A connector plate, 120 × 180 mm with 12 mm corners, closes the rear opening of a robot's base, and this part seals the joint to IP54. The opening is 96 × 150 mm with 12 mm corners and shares the plate's centre, from which the six M4 screws lie at x = ±54 and y = 0 or ±80. Steel rings of 6 mm outside diameter sit on the screws and hold the plate 1 mm off the painted casting. The plate comes off for service and goes back, with the seal staying on the casting. The yearly need is 500.

The gap is fixed at 1 mm by the rings, so the seal must be soft enough to close it without bowing the plate. I use closed-cell EPDM sponge, 1.5 mm thick when free. It is squeezed by a third, which makes up for paint and small steps in the faces.

The sheet is self-adhesive on one side and sticks to the casting, so it stays in place when the plate comes off. A steel-rule die cuts it in one stroke.

The outline follows the plate and the window follows the opening. That leaves a strip 12 mm wide at the sides and 15 mm at the ends. The six holes are 6 mm, to let the steel rings through. At the sides they leave about 3 mm of sponge both inside and outside each ring, so the seal runs unbroken past every screw.

The model, in build123d:

```python
"""Connector gasket."""

import math
from typing import NamedTuple
from build123d import *

ELBOW_OFFSET = 35  # J3 to J4
FAR = 1
STOCK = 2.5  # on cast faces that are machined
GASKET_SHEET = 1.5
SPACER = 6
LEAD = 0.5  # lead-in chamfers
DOWEL = (4, 5, 3)  # the pin that clocks a reducer's flange or output: diameter, length in the link, length in the reducer
ZERO_MARK = (3, 2)  # a pair of these holes stands in line across each joint at its zero
PITCH = {3: 0.5, 4: 0.7, 5: 0.8, 6: 1, 8: 1.25, 10: 1.5, 12: 1.75}
CLEAR = {3: 3.4, 4: 4.5, 5: 5.5, 6: 6.6, 8: 9, 10: 11}


class Gear(NamedTuple):
    """A flat hat-type strain wave unit. Z runs from input to output; z = 0 is the flange's face on the output side."""
    size: int
    ratio: int
    torque: float
    grams: int
    flange: tuple  # diameter, thickness, bolt circle, screws, thread
    body: float
    length: float  # to the output face
    output: tuple  # diameter, bolt circle, screws, thread, thread depth, pilot
    shaft: float
    bore: float
    rear: float = 0  # the cover behind the flange, which holds an input bearing; on a hollow unit it is the pilot
    tail: float = 0  # input end behind that
    end: tuple = ()  # hollow input end: diameter, bolt circle, thread, thread depth
    seal: tuple = ()  # its own lip seal on the output: outside, width
    access: float = 0  # the hole in the output through which the wave generator is screwed to a motor's shaft
    ring: tuple = ()  # the O-ring between its flange and that motor: bore, cord


class Motor(NamedTuple):
    """An AC servo motor with brake and encoder. Z runs along the shaft from the flange's face."""
    watts: int
    torque: float
    grams: int
    frame: float
    length: float
    flange: float
    pilot: float
    circle: float
    thread: int
    screws: int
    shaft: float
    reach: float
    key: tuple  # width, length
    nose: tuple  # of its power plug
    sockets: tuple = ()  # power and encoder on one flank, each across it, from the flange, and turned; without these they are in the tail
    end: tuple = ()  # thread in the shaft's end, and its depth
    seal: tuple = ()  # oil seal on the shaft: outside, width


class Belt(NamedTuple):
    """An HTD belt on two equal pulleys."""
    pitch: int
    width: float
    length: float
    teeth: int

    @property
    def centres(self):
        return (self.length - self.teeth * self.pitch) / 2

    @property
    def tips(self):
        return self.teeth * self.pitch / math.pi - 2 * BELT_LAND[self.pitch]

    @property
    def pulley(self):
        return self.width + 3


GEAR1 = Gear(32, 80, 118, 3300, (142, 8, 130, 12, 5), 115, 32, (97, 72, 12, 5, 11, 56), 44, 36, 6, 22, (54, 45, 4, 11))
LARGE_NOSE = (16, 6.5)
SMALL_NOSE = (10, 6)
MOTOR750 = Motor(750, 2.4, 2800, 80, 122, 8, 70, 90, 6, 4, 19, 35, (6, 20), LARGE_NOSE, ((0, 112, 90), (0, 97, 90)), (6, 14))
MOTOR400 = Motor(400, 1.3, 1500, 60, 114, 6, 50, 70, 4, 4, 14, 30, (5, 16), LARGE_NOSE)
MOTOR200 = Motor(200, 0.64, 1150, 60, 97, 6, 50, 70, 4, 4, 14, 20, (5, 10), SMALL_NOSE, ((12, 37, 90), (12, 50, 90)))
MOTOR100 = Motor(100, 0.32, 700, 40, 95, 4, 30, 46, 4, 2, 8, 17.5, (3, 10), SMALL_NOSE, ((5.5, 66, 0), (-5.5, 66, 0)), (3, 7))  # servo makers give this shaft a 3 mm key
BELT_LAND = {3: 0.38, 5: 0.57}
BELT1 = Belt(5, 15, 340, 40)
BELT3 = Belt(5, 9, 425, 20)
BELT4 = Belt(3, 9, 225, 40)
MOTOR_PLATE = 4
J1_PLATE = 6
MOUTH4 = (17.5, 23, 7, 28, 4)  # the bush that carries the J4 tube's rear end and covers it with a bell mouth: bore, outside, length, flange, its thickness
BASE_TOP = 232
BASE_R = 110
FOOT_TOP = 20
FLARE_TOP = 80
FOOT_BOLTS, FOOT_DOWELS = 172, [(92, -66), (92, 66)]
BOX_REAR = -178
BOX_TOP = 202
DECK, DECK_UNDER = 218, 207  # the J1 unit's seat
RAIL = 158
BOTTOM_SINK, BOTTOM_PLATE = 5.5, 2
BOTTOM = [(0, 0, 98), (-90, 71.5, -12), (-161, 48.5, 11), (-161, -48.5, 11), (-90, -71.5, -12)]
REAR_Z, REAR_PLATE, REAR_HATCH = 101, (120, 180, 4), (96, 150)
STOP_X = -127
STOP_Z = 204
STOP_SCREWS = [(0, -21), (0, 21)]
TRUNK_AT = (-29.5, 49)
GLAND = (32, 1.5, 8, 36, 31)  # EN 62444: thread, pitch, its length, across flats, height
AIR_INLETS, BATTERY_SOCKET_AT = [(36, -62), (14, -62)], (26, 59)
TRUNK_EARTH, HARNESS_EARTH, BOND_EARTH, SHELF_AT = (-19, -62), (-30, -34), (-41, -34), (-30, -3)
BASE_EARTH = (0, 74, 30)  # the underside of a boss inside the base, over the bottom hatch
BATTERY_AT, BATTERY_BOX, BATTERY = (14, 20), (46, 104, 35), (29, 51, 15)
BOARD_AT = (17, -6)
BOARD_HOLES = (50, 88)
SADDLE_PLATE = [(48, -44, 6), (48, 44, 6), (-60, 44, 6), (-60, -44, 6)]
MOTOR3_Z = 29
MOTOR4_Y = -7.5
GUARD_POSTS, GUARD_BEND = [(28, 46), (2, 67)], (-14, 62)  # the J4 guard: y and z of its standoffs and of its bend


def band(circles, inset=0.0):
    """The outline that runs anticlockwise round circles (x, y, r) on tangents; a negative r is a hollow."""
    rings = [(Vector(x, y), r - inset) for x, y, r in circles]
    runs = []
    for (a, ra), (b, rb) in zip(rings, rings[1:] + rings[:1]):
        turn = math.atan2((b - a).Y, (b - a).X) - math.acos((ra - rb) / (b - a).length)
        out = Vector(math.cos(turn), math.sin(turn))
        runs.append((a + out * ra, b + out * rb))
    edges = []
    for (p, q), (r, _) in zip(runs, runs[1:] + runs[:1]):
        edges += [Edge.make_line(p, q), Edge.make_tangent_arc(q, q - p, r)]
    return Wire(edges)


def turned(profile, at=Plane.XY):
    """A solid of revolution about the plane's normal through points (r, z)."""
    return at * Solid.revolve(Face(Wire.make_polygon([(r, 0, z) for r, z in profile])), 360, Axis.Z)


def oblong(w, h, r, x=0, y=0):
    """The circles of a rectangle with round corners."""
    return [(x + a * (w / 2 - r), y + b * (h / 2 - r), r) for a, b in ((1, -1), (1, 1), (-1, 1), (-1, -1))]


def between(x, z, r=3):
    return oblong(x[1] - x[0], z[1] - z[0], r, sum(x) / 2, sum(z) / 2)


def around(d, n, start=0.0):
    return [(d / 2 * math.cos(a := math.radians(start + 360 * k / n)), d / 2 * math.sin(a)) for k in range(n)]


def corners(w, h, x=0, y=0):
    return [c[:2] for c in oblong(w, h, 0, x, y)]


def prism(circles, z0, z1, at=Plane.XY, inset=0.0):
    return Solid.extrude(Face(at.offset(z0) * band(circles, inset)), at.z_dir * (z1 - z0))


def top(z, way=1, x=0, y=0):
    return Plane((x, y, z), x_dir=(1, 0, 0), z_dir=(0, 0, way))


def flank(y, way, x=0, z=0):
    return Plane((x, y, z), x_dir=(1, 0, 0), z_dir=(0, way, 0))


def front(x, way=1, y=0, z=0):
    return Plane((x, y, z), x_dir=(0, way, 0), z_dir=(way, 0, 0))


def seen(spots, side):
    """Points (x, z) of a link as they lie on its far or near flank."""
    return [(s[0], -side * s[1], *s[2:]) for s in spots][::-side]


class Seat(NamedTuple):
    """A face, pocket or bore. at is its floor; shape is a diameter or the circles of a band."""
    at: Plane
    shape: object
    height: float
    fit: bool = False  # H7, with a lead-in at its mouth

    def solids(self):
        if isinstance(self.shape, list):
            return [prism(self.shape, 0, self.height, self.at)]
        r, h = self.shape / 2, self.height
        return [turned([(0, 0), (r, 0), *([(r, h - LEAD), (r + LEAD + 0.2, h + 0.2), (0, h + 0.2)] if self.fit else [(r, h), (0, h)])], self.at)]


class Holes(NamedTuple):
    """Holes from the plane at. kind: "drill", "tap", "ream" or "flat" (a counterbore); through holes go right through a wall of that depth."""
    at: Plane
    spots: list
    d: float
    depth: float
    kind: str = "drill"
    through: bool = False
    above: float = 0.5  # metal that may stand over the plane
    fine: float = 0  # a thread's pitch, if it isn't coarse

    @property
    def pitch(self):
        return self.fine or PITCH[self.d]

    @property
    def core(self):
        return round(self.d - self.pitch, 1) if self.kind == "tap" else self.d

    @property
    def full(self):
        """How deep the last tool goes."""
        return self.depth + (2 * self.pitch + 0.1 if self.kind == "tap" else 0.6) * self.through

    @property
    def drilled(self):
        return self.full + (1.5 * self.pitch + 0.1 if self.kind == "tap" else 0.6 * (self.kind == "ream"))

    def solids(self):
        point = 0 if self.kind == "flat" else self.core / 2 * math.tan(math.radians(20))
        step = [(self.d / 2, -self.full), (self.core / 2, -self.full)] if self.kind == "tap" else []
        one = turned([(0, self.above), (self.d / 2, self.above), *step, (self.core / 2, -self.drilled), (0, -self.drilled - point)])
        return [one.moved(self.at.location * Pos(*s[:2])) for s in self.spots]

    def places(self, lift=0.0):
        """Where screws sit whose heads bear lift over the plane."""
        return [self.at.location * Pos(*s[:2], lift) for s in self.spots]


def bolt_circle(at, flange, depth, kind="tap", start=0.0):
    """Through holes on the circle of a flange (diameter, thickness, circle, screws, thread)."""
    return Holes(at, around(flange[2], flange[3], start), flange[4] if kind == "tap" else CLEAR[flange[4]], depth, kind, True)


def flange_dowel(flange, start=0.0):
    """The spot of a flange's pin, between two of its screws."""
    return around(flange[2], 1, start + 180 / flange[3])


def dowel_hole(at, spots, wall=0):
    """Blind, or through a wall of that thickness."""
    return Holes(at, spots, DOWEL[0], wall or DOWEL[1], "ream", bool(wall))


def zero_mark(at):
    return Holes(at, [(0, 0)], *ZERO_MARK, above=1.5)


MOTOR1_X = -BELT1.centres
MOTOR4_Z = ELBOW_OFFSET - math.sqrt(BELT4.centres ** 2 - MOTOR4_Y ** 2)
PLATE1, PLATE1_SLOTS = oblong(96, 104, 8, 6), corners(56, 89)
PLATE3_SLOTS = [(18, -36), (18, 36), (-19, 36), (-19, -36)]
PLATE3 = [(19, -35.5, 6.5), (25, -25, 5), (25, 25, 5), (19, 35.5, 6.5), (-19, 35.5, 6.5), (-25, 25, 5), (-25, -25, 5), (-19, -35.5, 6.5)]
PLATE4_SLOTS, PLATE4_WAY = [(22.5, 39), (-31.5, 39), (-35.5, -21)], 90 - math.degrees(math.asin(MOTOR4_Y / BELT4.centres))
PLATE4 = [(22, -22, 8), (23, 40, 6), (MOTOR4_Y, ELBOW_OFFSET - MOTOR4_Z, -18), (-31.5, 40, 6), (-73, 16, -40), (-35, -23, 7)]  # its waist leaves the wall of the J3 unit's cup whole
PLATE5, PLATE5_SLOTS = oblong(46, 66, 5), corners(30, 56)
REAR = front(BOX_REAR, -1, z=REAR_Z)
SADDLE_SCREWS = [(x, 0.92 * y) for x, y, _ in SADDLE_PLATE]
JUNCTION_SCREWS = [(-7, -15), (-7, 15)]
BASE_CUTS = {
    "foot": Seat(top(0, -1), oblong(420, 330, 45, -35), 8),
    "bottom plate's seat": Seat(top(BOTTOM_SINK, -1), seen(BOTTOM, FAR), BOTTOM_SINK + 1),
    "bottom plate's threads": Holes(top(BOTTOM_SINK, -1), [*around(185, 6, -120)[:5], (-166, 30), (-166, -30)], 4, 7, "tap"),
    "dowel holes": Holes(top(0, -1), FOOT_DOWELS, 6, 9, "ream"),
    "bolt holes": Holes(top(0, -1), corners(FOOT_BOLTS, FOOT_BOLTS), CLEAR[10], 42, through=True),
    "earth seat": Seat(top(BASE_EARTH[2], -1, *BASE_EARTH[:2]), 24, STOCK + 1),  # it stays bare of paint
    "earth thread": Holes(top(BASE_EARTH[2], -1, *BASE_EARTH[:2]), [(0, 0)], 4, 8, "tap"),
    "motor rails": Seat(top(RAIL, -1, MOTOR1_X), oblong(122, 106, 32, 2), STOCK + 1),
    "motor threads": Holes(top(RAIL, -1, MOTOR1_X), PLATE1_SLOTS, 5, 9, "tap", True),
    "rim": Seat(top(BASE_TOP), 330, 8),
    "gear seat": Seat(top(DECK), GEAR1.flange[0] + 20, 6),
    "gear bore": Seat(top(DECK_UNDER - 1), GEAR1.body, DECK - DECK_UNDER + 1, True),
    "gear threads": bolt_circle(top(DECK), GEAR1.flange, DECK - DECK_UNDER),
    "gear dowel": dowel_hole(top(DECK), flange_dowel(GEAR1.flange)),
    "J1 mark": zero_mark(flank(BASE_R, FAR, z=BASE_TOP - 6)),
    "stop seat": Seat(top(STOP_Z, x=STOP_X - 8.5), oblong(46, 80, 11), 6),
    "stop threads": Holes(top(STOP_Z, x=STOP_X), STOP_SCREWS, 10, 17, "tap", True),
    "bolt seats": Holes(top(FOOT_TOP), corners(FOOT_BOLTS, FOOT_BOLTS), 20, 0, "flat", above=FLARE_TOP),
    "rear face, lower half": Seat(top(REAR_Z + 1, -1), between((BOX_REAR - 23, BOX_REAR), (-85, 85), 11), REAR_Z + 8),
    "rear face, upper half": Seat(top(REAR_Z - 1), between((BOX_REAR - 23, BOX_REAR), (-85, 85), 11), BOX_TOP - REAR_Z + 8),
    "rear threads": Holes(REAR, [(x, y) for x in (-54, 54) for y in (-80, 0, 80)], 4, 8.5, "tap"),
}
BELT3_TURN = math.degrees(math.asin(MOTOR3_Z / BELT3.centres))  # the J3 unit is clocked so that the belt runs between its screws
BATTERY_BOX_SCREWS = [(0, s * (BATTERY_BOX[1] / 2 - 4.5), s * 90) for s in (1, -1)]


class Plate(NamedTuple):
    """A flat piece on z = 0. holes: (spots, diameter); threads: the same, and a pitch that isn't coarse; slots: (spots, width, the way they run)."""
    outline: list
    thickness: float
    holes: list
    threads: list = []
    slots: list = []


class Bracket(NamedTuple):
    """A sheet with one square bend at a radius of one thickness. Its foot lies on z = 0 and ends at x = 0, where the leg turns up."""
    thickness: float
    foot: list
    screws: list
    width: float
    height: float
    ties: tuple = ()  # heights of the notches for cable ties
    windows: tuple = ()  # in the leg: y, z, width, height
    holes: tuple = ()  # in the foot: spot, diameter
    wings: tuple = ()  # that widen the leg: y, z, width, height

    @property
    def openings(self):
        return [*self.windows, *((s * self.width / 2, z, 2 * TIE_NOTCH, TIE[0] + 1.4) for z in self.ties for s in (1, -1))]


def motor_screws(motor):
    return around(motor.circle, motor.screws, 45)


def motor_plate(motor, outline, thickness, slots, thread, way, *more):
    return Plate(outline, thickness, [([(0, 0)], motor.pilot + 0.2)], [(motor_screws(motor), motor.thread), *more], [(slots, CLEAR[thread], way)])


BOTTOM_SCREWS, REAR_SCREWS = BASE_CUTS["bottom plate's threads"].spots, BASE_CUTS["rear threads"].spots
UNION = (10, 9, 20)
BATTERY_SOCKET = (8, 0.75, 8)
TIE, TIE_NOTCH = (3.6, 1.2), 1.5
PANEL_SOCKETS = {"Motor": ("connector_shelf", 0, 34.25, 27.5, 56.5), "Tool line": ("connector_shelf", 21, 53, 7, 14),
                 "Arm power": ("junction_bracket", 6, 11.2, 34, 10), "Arm signal": ("junction_bracket", 6, 21.75, 37, 7.5), "Arm air": ("junction_bracket", -20, 16, 9, 19)}
WINDOWS = {name: tuple(row[1:] for row in PANEL_SOCKETS.values() if row[0] == name) for name in ("connector_shelf", "junction_bracket")}
PANEL = 1.5  # the sheet that they snap into
ANCHOR_X = -15  # where the J1 anchor's bend begins
GUARD_AXIS = (GUARD_BEND[0], GUARD_BEND[1] - ELBOW_OFFSET)
GUARD_SCREWS = [(GUARD_BEND[0] - y, GUARD_BEND[1] - z) for y, z in GUARD_POSTS]
BRACKETS = {
    "connector_shelf": Bracket(PANEL, oblong(30, 35, 3), [(-9, -10), (-9, 10)], 35, 65, windows=WINDOWS["connector_shelf"], wings=((19.5, 54.25, 15, 21.5),)),
    "junction_bracket": Bracket(PANEL, oblong(26, 54, 3), JUNCTION_SCREWS, 54, 28, windows=WINDOWS["junction_bracket"]),
    "j1_harness_anchor": Bracket(2, oblong(26, 26, 3), [(-7, -7), (-7, 7)], 26, 52, (26, 44)),
    "j4_guard": Bracket(2, [(0, 0, 7), (*GUARD_AXIS, 15.5), *((*spot, 6) for spot in GUARD_SCREWS)], GUARD_SCREWS, 14, 43, (12, 36), holes=((GUARD_AXIS, MOUTH4[1]),)),
}
SHELF_THREADS = [(SHELF_AT[0] + y, SHELF_AT[1] + x) for x, y in BRACKETS["connector_shelf"].screws]
ANCHOR_THREADS = [(ANCHOR_X - MOTOR1_X + x, y) for x, y in BRACKETS["j1_harness_anchor"].screws]
BOARD_POSTS = corners(*BOARD_HOLES, *BOARD_AT)
CLIP_FOOT = 10
CLIP_SPAN = BATTERY[1] + 3
CLIP_SCREWS = [(0, s * (CLIP_SPAN / 2 + CLIP_FOOT / 2 + 0.7)) for s in (1, -1)]
BOX_THREADS = [(BATTERY_AT[0] + s[0], BATTERY_AT[1] + s[1]) for s in BATTERY_BOX_SCREWS + CLIP_SCREWS]
PLATES = {
    "j1_motor_plate": motor_plate(MOTOR750, PLATE1, J1_PLATE, PLATE1_SLOTS, 5, 0, (ANCHOR_THREADS, 4)),
    "j3_motor_plate": motor_plate(MOTOR400, PLATE3, MOTOR_PLATE, PLATE3_SLOTS, 4, BELT3_TURN),
    "j4_motor_plate": motor_plate(MOTOR200, PLATE4, MOTOR_PLATE, PLATE4_SLOTS, 4, PLATE4_WAY),
    "j5_motor_plate": motor_plate(MOTOR100, PLATE5, MOTOR_PLATE, PLATE5_SLOTS, 3, 0),
    "saddle_plate": Plate(SADDLE_PLATE, 2, [(SADDLE_SCREWS, CLEAR[4])]),
    "bottom_plate": Plate([(x, y, r - 0.5) for x, y, r in BOTTOM], BOTTOM_PLATE, [(BOTTOM_SCREWS, CLEAR[4])]),
    "connector_plate": Plate(oblong(*REAR_PLATE[:2], 12), REAR_PLATE[2], [(REAR_SCREWS, CLEAR[4]), ([TRUNK_AT], GLAND[0] + 0.3), (AIR_INLETS, UNION[0] + 0.3)],
                             [(BOARD_POSTS + BOX_THREADS, 3), ([TRUNK_EARTH, HARNESS_EARTH, BOND_EARTH, *SHELF_THREADS], 4), ([BATTERY_SOCKET_AT], *BATTERY_SOCKET[:2])]),
}


def point(place, spot=(0, 0, 0)):
    return [round(v, 6) + 0.0 for v in (place * Pos(*spot)).position]


name = "connector_plate"
opening = oblong(*REAR_HATCH, 12)

plate = PLATES[name]
with BuildPart() as gasket:
    with BuildSketch():
        add(Face(band(plate.outline)))
        add(Face(band(opening)), mode=Mode.SUBTRACT)
        with Locations(*plate.holes[0][0]):
            Circle(SPACER / 2, mode=Mode.SUBTRACT)
    extrude(amount=GASKET_SHEET)

result = gasket.part
```
